We need the first pinion of a small wheel drive, 120,000 a year.

It sits on a motor shaft of 2 mm diameter, which has a flat 0.8 mm from its axis over the last 3.6 mm. The motor runs at 6,400 rpm with 2.4 mN m, and about twice that at its current limit, in both directions.

It drives an acetal wheel with 48 teeth: module 0.5, pressure angle 20°, profile shift −0.3, face width 3.2 mm. The shafts are 15 mm apart and the reduction must be 4:1. The gearbox is closed and greased. The pinion must not creep along the shaft or slip on it over the robot's life.

A reduction of 4:1 from 48 teeth means 12 teeth, and 0.5 × 60 / 2 gives the 15 mm between shafts. Below 17 teeth a 20° profile is undercut unless it is shifted by (17 − 12) / 17 = 0.29. I take +0.3, which also cancels the wheel's −0.3 and keeps the centre distance.

This pinion's teeth meet four times as often as the wheel's, so it gets the harder material. Free-cutting brass runs well against acetal, and retaining compound holds on it. The blank is turned from bar, its D-shaped bore broached and its teeth hobbed straight through.

The flat carries the torque. The bore has 0.04 mm of play for the compound, which stops creep. About 1.5 mm of metal remains between bore and tooth roots. A length of 3.6 mm uses the whole flat and covers the wheel's face with 0.2 mm to spare at each end.

The part in FreeCAD (millimetres):

```python
"""Wheel pinion."""

import math
import FreeCAD as App
import Part
from FreeCAD import Vector

PIN = 2  # the motor's shaft
SHAFT_FLAT, BOND = 0.8, 0.04  # the flat on the motor's shaft, from its axis; play for the retaining compound
MODULE = 0.5
PINION = 12
SHIFT = 0.3
BACKLASH = 0.08


def polar(r, angle):
    return Vector(r * math.cos(math.radians(angle)), r * math.sin(math.radians(angle)), 0)


def gear(module, teeth, shift):
    """Involute teeth of 20 degrees. A pinion has a tooth on the x axis."""
    pitch, alpha = module * teeth / 2, math.radians(20)
    base, tip, root = pitch * math.cos(alpha), pitch + module * (1 + shift), pitch - module * (1.25 - shift)
    involute = lambda a: math.tan(a) - a
    thick = module * (math.pi / 2 + 2 * shift * math.tan(alpha)) - BACKLASH / 2
    half = lambda r: math.degrees(thick / 2 / pitch + involute(alpha) - involute(math.acos(min(base / r, 1))))
    radii, step = (base, (base + tip) / 2, tip), 360 / teeth
    edges = []
    for k in range(teeth):
        mid = k * step
        right = [polar(r, mid - half(r)) for r in radii]
        left = [polar(r, mid + half(r)) for r in radii]
        low_right = polar(root, mid - half(base))
        low_left = polar(root, mid + half(base))
        low_next = polar(root, mid + step - half(base))
        edges += [
            Part.LineSegment(low_right, right[0]).toShape(),
            Part.Arc(*right).toShape(),
            Part.LineSegment(right[2], left[2]).toShape(),
            Part.Arc(*reversed(left)).toShape(),
            Part.LineSegment(left[0], low_left).toShape(),
            Part.LineSegment(low_left, low_next).toShape(),
        ]
    return Part.Face(Part.Wire(edges))


PINION_L = 3.6

pinion = gear(MODULE, PINION, SHIFT).extrude(Vector(0, 0, PINION_L))

bore = Part.makeCylinder((PIN + BOND) / 2, PINION_L)
bore = bore.common(Part.makeBox(PIN + SHAFT_FLAT + BOND / 2, 2 * PIN, PINION_L, Vector(-PIN, -PIN, 0)))

result = pinion.cut(bore)
Part.show(result)
```
